- Carries the control gear inside a tall cabinet, about 6 kg with its wires.
- Datum: the cabinet's centre line and its bottom.
- It is fixed to the cabinet's back sheet. The two go in together from behind, through an opening 690 mm wide.
- Three device rails at heights 710, 1,240 and 1,490 mm, each held by two 4.8 mm tapping screws at ±200; these reach 12 mm past the rail's back.
- A circuit board on four M4 studs, 8 mm long, at ±74 and at heights 906 and 1,014.
- Stick-on wiring ducts cover an area out to ±312, from 790 to 1,410.
- Two cable bars, 440 mm long, are welded on at 550 and 1,620.
- Screw points must not touch the back sheet.
- Dry, indoors; 12 a year.

Screws come through from the front, so the plate must stand off the back sheet. Bent as a hat, one sheet makes both the face and its two feet, and the bends stiffen its long edges.

I use 1.9 mm steel sheet with a 20 mm rise. That leaves 18.1 mm behind the face, while the tapping screws reach about 10 mm through it. The feet are welded to the back.

The face is 640 mm wide, enough for the ducts at ±312. With feet of 20 mm each side the whole is 680, which passes the 690 opening with 5 mm to spare on each side. It runs from 520 to 1,680 mm and so takes in both cable bars.

Six 3.9 mm pilot holes take the rails' screws. The board's four holes are tapped M4; under three turns in this sheet, but they carry only a light board.

The part in FreeCAD (millimetres):

```python
"""Control plate."""

import math
import FreeCAD as App
import Part
from FreeCAD import Vector

GA14 = 1.9
PLATE_RISE = 20
PLATE_FOOT = 20
GEAR_PILOT = 3.9
HAT_RAIL_SCREWS = 400
CONTROL_PLATE = (-320, 320, 520, 1680)
DEVICE_Y = 1240
BOARD_Y = 960
BOARD_SCREWS = (148, 108)
CONTROL_STRIPS = {"Upper strip": 1490, "Lower strip": 710}  # height on the plate
SIDES = (-1, 1)


def square(across, along):
    return [(i * across / 2, j * along / 2) for i in SIDES for j in SIDES]


def holes(d, at):
    """Holes through the face of the plate."""
    return [Part.makeCylinder(d / 2, GA14 + 2, Vector(x, y, -GA14 - 1)) for x, y in at]


def folded(points, t, radius, low, top):
    """Sheet whose middle runs through the points, bent at each with that inside radius."""
    p = [Vector(x, low, z) for x, z in points]
    normal = Vector(0, -1, 0)
    ways = [(b - a).normalize() for a, b in zip(p, p[1:])]
    outlines, ends = [], []
    for side in (t / 2, -t / 2):
        edges = []
        first = last = p[0] + normal.cross(ways[0]) * side
        for corner, a, b in zip(p[1:], ways, ways[1:]):
            hand = math.copysign(1, normal.dot(a.cross(b)))
            inward = (b - a).normalize()
            centre = corner + inward * ((radius + t / 2) / math.cos(a.getAngle(b) / 2))
            r = radius + t / 2 - hand * side
            start = centre - normal.cross(a) * (hand * r)
            end = centre - normal.cross(b) * (hand * r)
            edges.append(Part.LineSegment(last, start).toShape())
            edges.append(Part.Arc(start, centre - inward * r, end).toShape())
            last = end
        ends.append((first, p[-1] + normal.cross(ways[-1]) * side))
        edges.append(Part.LineSegment(last, ends[-1][1]).toShape())
        outlines.append(edges)
    near, far = [Part.LineSegment(a, b).toShape() for a, b in zip(*ends)]
    section = Part.Face(Part.Wire(outlines[0] + [far] + outlines[1][::-1] + [near]))
    return section.extrude(Vector(0, top - low, 0))


def mounting_plate(edges, screws):
    left, right, low, top = edges
    foot, face = GA14 / 2 - PLATE_RISE, -GA14 / 2
    sheet = folded([(left - PLATE_FOOT, foot), (left, foot), (left, face),
                    (right, face), (right, foot), (right + PLATE_FOOT, foot)], GA14, 2, low, top)
    return sheet.cut(holes(GEAR_PILOT, screws))


CONTROL_RAILS = [DEVICE_Y, *CONTROL_STRIPS.values()]
CONTROL_SCREWS = [(s * HAT_RAIL_SCREWS / 2, y) for y in CONTROL_RAILS for s in SIDES]
BOARD_POSTS = [(x, BOARD_Y + y) for x, y in square(*BOARD_SCREWS)]

plate = mounting_plate(CONTROL_PLATE, CONTROL_SCREWS)
plate = plate.cut(holes(4, BOARD_POSTS))

result = plate
Part.show(result)
```
